Output shaft of the hydraulic actuator that raises a robot's arm sideways through a quarter turn. Datum: the actuator's mounting face; outward is positive.
- Chamber: 42 mm bore, from −21 to −55. One blade, 5.92 mm thick and 33.9 mm along the shaft, with 1 mm chamfers at both ends, spans the whole bore. Oil at 21 MPa presses equally on both its halves, for 243 N m.
- Front taper bearing: 20 mm bore, from −13 to +2, thrust face at +2.
- Rear taper bearing: 15 mm bore, from −61 to −73, then a nut M15 × 1, 4 mm thick, and an encoder ring.
- Seals: for 20 mm at −18 to −21, for 15 mm at −55 to −58.
- Driven link: seat at +11, with a 16 mm bore, a 4 mm dowel hole and six M5 screws on a 32 mm circle.
- The end cap's outer face is at −82.
- Four a year.

Bearings, seals and link all want round seats on one axis, so the shaft is turned from 42CrMo4 bar in one piece with its flange. It is then slotted for the blade and hardened. That warps it, so the seats of bearings and seals are turned with stock left on and ground afterwards, and the dowel's seat is ground last.

The steps follow the neighbours: 20 mm through the front bearing and the chamber, 15 mm through the rear seal and bearing, and a thread for the nut out to −82. Both bearing seats are 0.02 mm over size. A 26 mm collar at +2 takes the front bearing's thrust, and the nut sets the preload from the other end.

The slot is 6 mm wide and goes right through, so the blade stays whole and its two halves balance. The bearings then take no side force from the oil, only the arm and an end thrust: the shaft leaves the chamber at 20 mm in front but 15 mm behind, so the oil pushes it outward with up to 2.9 kN, which the nut passes to the rear bearing. Two segments 7 mm thick remain beside the slot. They are the weakest section, to be proved at full torque on the bench. The slot's corners are milled to a radius of 1.25 mm, which clears the blade's chamfers by 0.02 mm; a radius of 1.6 mm would foul them by 0.05 mm, and the blade wouldn't go in.

The flange is 42 mm across and 8 mm thick, tapped M5 right through.

The model, in build123d:

```python
"""Twin vane shaft."""

import math
from dataclasses import dataclass, replace
from build123d import *

PRESSURE = 21  # MPa
LEAD = 0.4  # lead-in chamfer of seats, spigots and pins
PLAY = 0.05  # taken off every spigot
TIGHT, SNUG = 0.03, 0.02  # interference of pins and outer rings in aluminium; that of fits in steel, and of small dowels


@dataclass(frozen=True)
class Vane:
    """A vane actuator about z: mounting face at z = 0, output flange above it, valve toward +y."""

    name: str
    shaft: int
    tail: int
    bore: int
    width: int
    half: int  # of the square case
    bolt: int  # the four corner screws lie this far from both middle planes
    m: int
    front: tuple  # taper roller bearings, ISO 355: name, outside, width
    back: tuple
    flange: int
    circle: int
    flange_m: int
    blades: int = 1

    front_seat = property(lambda v: v.front[1] - TIGHT)
    back_seat = property(lambda v: v.back[1] - TIGHT)
    pilot = property(lambda v: v.flange + 4)
    floor = property(lambda v: -COVER - SPIGOT - v.width)
    end = property(lambda v: v.floor - VANE_WALL - SEAL - v.back[2] + CONE_PROUD)
    pad = property(lambda v: v.half + 13)
    cap = property(lambda v: v.back[1] + 11)
    cap_circle = property(lambda v: v.back[1] + 6)
    torque = property(lambda v: v.blades * PRESSURE * v.width * (v.bore**2 - v.shaft**2) / 8000)  # N m


COVER, SPIGOT, VANE_WALL, SEAL, CONE_PROUD = 19, 2, 3, 3, 2
FLANGE_BACK = 3
FLANGE_FACE = 11
CENTRE_PILOT, CENTRE_PILOT_HEIGHT, DOWEL, DOWEL_SEAT = 16, 3, 4, 6.5
VANE_THICK = 6
VANE_ROOT = 8.5
VANE_PLAY = 0.05
CAP_HEIGHT = 11
SMALL = Vane("Small", 20, 15, 42, 34, 27, 21, 5, ("32004", 42, 15), ("30202", 35, 12), 42, 32, 5)  # arm twist
TWIN = replace(SMALL, blades=2)  # shoulder roll: two vanes give twice the torque over a quarter turn
WAYS = {"+X": (1, 0, 0), "-X": (-1, 0, 0), "+Y": (0, 1, 0), "-Y": (0, -1, 0), "+Z": (0, 0, 1), "-Z": (0, 0, -1)}
CUT = Mode.SUBTRACT


def at(origin=(0, 0, 0), z="+Z", y=None):
    """A frame with its z axis, and its y axis if that matters, along named ways."""
    z_dir = Vector(WAYS[z])
    y_dir = Vector(WAYS[y or ("+Y" if z[1] == "Z" else "+Z")])
    return Plane(origin, y_dir.cross(z_dir), z_dir).location


def polar(radius, degrees):
    return radius * math.cos(math.radians(degrees)), radius * math.sin(math.radians(degrees))


def ring_of(count, circle, start=0):
    return [polar(circle / 2, start + k * 360 / count) for k in range(count)]


def closed(arcs):
    """The face inside arcs (start, middle, end) and the straight lines between them."""
    edges = []
    for (a, middle, b), (following, _, _) in zip(arcs, arcs[1:] + arcs[:1]):
        if (b - a).length > 1e-6:
            edges.append(Edge.make_three_point_arc(a, middle, b))
        if (following - b).length > 1e-6:
            edges.append(Edge.make_line(b, following))
    return Face(Wire(edges))


def outline(corners, radius=0):
    """A polygon with rounded corners; a third number gives a corner a radius of its own."""
    points, arcs = [Vector(c[0], c[1]) for c in corners], []
    for k, p in enumerate(points):
        r = corners[k][2] if len(corners[k]) > 2 else radius
        a, b = (points[k - 1] - p).normalized(), (points[(k + 1) % len(points)] - p).normalized()
        half = math.acos(a.dot(b)) / 2
        arcs.append((p + a * (r / math.tan(half)), p + (a + b).normalized() * (r / math.sin(half) - r), p + b * (r / math.tan(half))))
    return closed(arcs)


def box(u0, u1, v0, v1, radius=0):
    u0, u1, v0, v1 = *sorted((u0, u1)), *sorted((v0, v1))
    return outline([(u0, v0), (u1, v0), (u1, v1), (u0, v1)], radius)


def pad(axis, faces, a, b, mode=Mode.ADD):
    """Extrudes sketches along an axis from a to b. They are drawn in (y, z) for X, (x, z) for Y and (x, y) for Z."""
    a, b = sorted((a, b))
    plane = {"X": Plane.YZ.offset(a), "Y": Plane.XZ.offset(-b), "Z": Plane.XY.offset(a)}[axis]
    extrude([plane * f for f in (faces if isinstance(faces, list) else [faces])], b - a, dir=plane.z_dir, mode=mode)


def pocket(axis, faces, a, b):
    pad(axis, faces, a, b, CUT)


def lathe(profile, places=(Location(),), mode=Mode.ADD):
    """Revolves a profile of (diameter, z) about z, once at each place."""
    section = Face(Wire.make_polygon([(d / 2, 0, z) for d, z in profile]))
    with BuildPart(mode=Mode.PRIVATE) as tool:
        revolve(section, Axis.Z)
    add([tool.part.solid().moved(place) for place in places], mode=mode)


def spots(way, level, points):
    """Frames on the face at that level which looks that way; points as for pad."""
    k = "XYZ".index(way[1])
    return [at((*p[:k], level, *p[k:]), way) for p in points]


def drill(places, d, depth, lead=0, sink=None):
    """Holes into the faces at places, with a lead-in chamfer or a counterbore (diameter, depth)."""
    mouth = [(sink[0], 0), (sink[0], -sink[1]), (d, -sink[1])] if sink else [(d + 2 * lead, 0), (d, -lead)] if lead else [(d, 0)]
    lathe([(0, 0), *mouth, (d, -depth), (0, -depth)], places, CUT)


def tap_through(places, m, depth):
    drill(places, m, depth)


def shaft_profile(v):
    """From the tail, with its thread for the bearing nut, to the pilot on the flange."""
    tip, top = v.end - CAP_HEIGHT, FLANGE_FACE + CENTRE_PILOT_HEIGHT
    tail, shaft, shoulder = v.tail + SNUG, v.shaft + SNUG, v.floor + VANE_PLAY
    return [(v.tail - 1.6, tip), (v.tail, tip + 0.8), (v.tail, v.end), (tail, v.end + 1), (tail, shoulder), (shaft - 2 * LEAD, shoulder), (shaft, shoulder + LEAD), (shaft, SPIGOT), (v.shaft + 6, SPIGOT), (v.shaft + 6, FLANGE_BACK),
            (v.flange, FLANGE_BACK), (v.flange, FLANGE_FACE), (CENTRE_PILOT - PLAY, FLANGE_FACE), (CENTRE_PILOT - PLAY, top - LEAD), (CENTRE_PILOT - PLAY - 2 * LEAD, top)]


v = TWIN
ground = True

profile = shaft_profile(v)
with BuildPart() as p:
    lathe([(0, profile[0][1]), *profile, (0, profile[-1][1])])
    # The slot's corners clear the chamfers on the blade's ends
    pocket("Y", box(-VANE_THICK / 2, VANE_THICK / 2, v.floor, v.floor + v.width, 1.25), -v.shaft, VANE_ROOT - v.shaft / 2 if v.blades == 1 else v.shaft)
    tap_through(spots("+Z", FLANGE_FACE, ring_of(6, v.circle)), v.flange_m, FLANGE_FACE - FLANGE_BACK)
    drill(spots("+Z", FLANGE_FACE, [(0, v.circle / 2)]), DOWEL - 0.2, FLANGE_FACE - FLANGE_BACK, sink=(DOWEL - SNUG, DOWEL_SEAT) if ground else None)

result = p.part
```
